A robot's debris blade hangs on two push arms. Each arm is a pair of equal plates, 90 mm over their outer faces, and this is one plate.

Origin at the blade's pivot; x forward, z up, blade level, in mm.
- A pivot barrel of 70 mm outside diameter passes through at the origin.
- Lift cylinder pin: 30 mm at (335, 110). The cylinder's eye between the plates is 68 mm wide.
- The pin's lock needs two M10 threads 56 apart, on a line 24.4 from its axis, on the side facing down and back at 45°.
- Blade sheet: upright back face at x = 400, from z = −45 to 140. A channel rib on it, its outer bends of 16 mm radius, reaches back to x = 345 between z = −35 and 45.
- Lowered by 27°, each arm carries 12.5 kN of push and 26 kN of cylinder pull; at relief pressure the pull is 39 kN. The cylinder's other end is at (−135, 350) on the hull.
- Mud and shocks. 120 a year.

First, the forces. With the blade lowered, push and cylinder pull add up to 36 kN at the pivot, and that force runs almost exactly along the arm. The arm is a strut more than a beam, so a plain plate about 100 mm deep will do. Two plates of 10 mm S355 see under 40 MPa there.

The pin seat decides the thickness. At relief pressure each plate takes 19.5 kN, which is 65 MPa on 30 × 10 mm, and 10 mm also holds the lock's M10 threads.

The front end rises into a horn around the pin, with 35 mm of metal above the hole. Its front edge lies on the blade sheet up to z = 132, and below that it is notched round the rib. The pull therefore enters both sheet and rib through welds. A wide curve joins horn and arm.

Each plate is laser cut with a 70.3 mm hole for the barrel. The pin seats are reamed in line after welding.

CAD program (CadQuery, mm):

```python
"""Push arm plate. Here x is forward and y is up (the brief's z); the thickness runs from z = 0 to 10."""

import math
import cadquery as cq

SIDES = (-1, 1)
WELD_PLAY = 0.3
RAM_PIN_D = 30
BOSS_D = 70
SLOT_DEPTH = 6
SLOT_PLAY = 0.8
KEEPER_W = 30
KEEPER_PITCH = 56
ARM_T = 10
BLADE_LUG = (335, 110)
BLADE_BACK = 400
BLADE_RIB, BLADE_RIB_BEND = (-35, 45, 55, 6), 16  # bottom, top, depth, wall


def polar(r, angle, origin=(0, 0)):
    return (origin[0] + r * math.cos(math.radians(angle)), origin[1] + r * math.sin(math.radians(angle)))


def carried(point, origin, angle=0):
    """Where a point of a link lies when the link stands at origin and is turned by angle."""
    return polar(point[1], angle + 90, polar(point[0], angle, origin))


def keeper_offset(d):
    return d / 2 - SLOT_DEPTH + KEEPER_W / 2 + SLOT_PLAY / 2


def keeper_screws(centre, d, angle):
    return [carried((keeper_offset(d), s * KEEPER_PITCH / 2), centre, angle) for s in SIDES]


low, top, depth, wall = BLADE_RIB

# x, y, corner radius
corners = [
    (-55, -55, 50),
    (BLADE_BACK - depth, low + BLADE_RIB_BEND, 0),
    (BLADE_BACK - depth, top, BLADE_RIB_BEND),
    (BLADE_BACK, top, 0),
    (BLADE_BACK, 132, 0),
    (375, 160, 20),
    (295, 160, 30),
    (200, 70, 100),
    (-55, 55, 50),
]

plate = (
    cq.Workplane("XY")
    .polyline([(x, y) for x, y, r in corners])
    .close()
    .pushPoints([(0, 0)])
    .circle((BOSS_D + WELD_PLAY) / 2)
    .pushPoints([BLADE_LUG])
    .circle(RAM_PIN_D / 2)
    .pushPoints(keeper_screws(BLADE_LUG, RAM_PIN_D, 225))  # the keeper's M10 threads
    .circle(10 / 2)
    .extrude(ARM_T)
)

for x, y, r in corners:
    if r:
        plate = plate.edges(cq.selectors.NearestToPointSelector((x, y, ARM_T / 2))).fillet(r)

result = plate
```
